The last reducer of a robot's wrist sticks out of its housing, in coolant spray. It needs a cover that also holds the seal for the turning tool flange.

Measure from the front of the reducer's mounting flange, along its axis. That flange is 66 mm across and 10 mm thick, with twelve plain holes for M3 on a 59 mm circle; the threads are in the wrist behind it. In front of it the reducer's body is 51.97 mm across and 18.5 mm long. The seal is 45 x 52 x 4. It runs on the tool flange's 45 mm collar, which lies between 19 and 25 mm. At 28 mm a tool adapter 68 mm across begins to turn, and nothing may touch it.

The reducer's peak torque is 34 N m, and its flange must stay firmly clamped. We build 400 robots a year.

Everything here is round, so I turn a sleeve from 6061-T6 bar, drill it and paint its outside only. The whole bore and both end faces are masked: paint in the bore would use up the play on the reducer's body, and under the screw heads or against the flange it would creep and slacken the screws.

One bore of 52 mm does two jobs. It slides over the reducer's body with 0.03 mm of play, which centres the cap, and its outer end takes the seal. The length is 23.5 mm: 18.5 for the body, 1 of gap and 4 for the seal, whose lip then runs on the collar.

Outside it is 66 mm, flush with the reducer's flange. The wall is 7 mm and has to carry 5.5 mm screw heads on the 59 mm circle, so there is little to spare.

The cap has no screws of its own. Twelve 3.4 mm holes let long M3 screws pass through cap and flange into the wrist, so the same screws clamp both. Anaerobic flange sealant between cap and flange keeps coolant from creeping in behind the seal. At the peak each answers for 34 / 0.0295 / 12 = 96 N, which friction holds. Their heads end at 26.5 mm, 1.5 mm short of the turning adapter.

The model, in CadQuery:

```python
"""Nose cap."""

import cadquery as cq

LEAD_IN = 0.5
CLEAR = {3: 3.4}
flange, circle, count = 66, 59, 12  # J6 reducer
J6_SEAL = (45, 52, 4)
NOSE_CAP = 23.5  # covers the J6 reducer and holds its seal

eye, rim = J6_SEAL[1] / 2, flange / 2
nose_cap_profile = [
    (eye + LEAD_IN, 0),
    (rim, 0),
    (rim, NOSE_CAP - LEAD_IN),
    (rim - LEAD_IN, NOSE_CAP),
    (eye + LEAD_IN, NOSE_CAP),
    (eye, NOSE_CAP - LEAD_IN),
    (eye, LEAD_IN),
]

blank = cq.Workplane("XZ").polyline(nose_cap_profile).close().revolve(360, (0, 0, 0), (0, 1, 0))

# screw holes
result = (
    blank.faces(">Z")
    .workplane(origin=(0, 0, NOSE_CAP))
    .polarArray(circle / 2, 180 / count, 360, count)
    .hole(CLEAR[3])
)
```
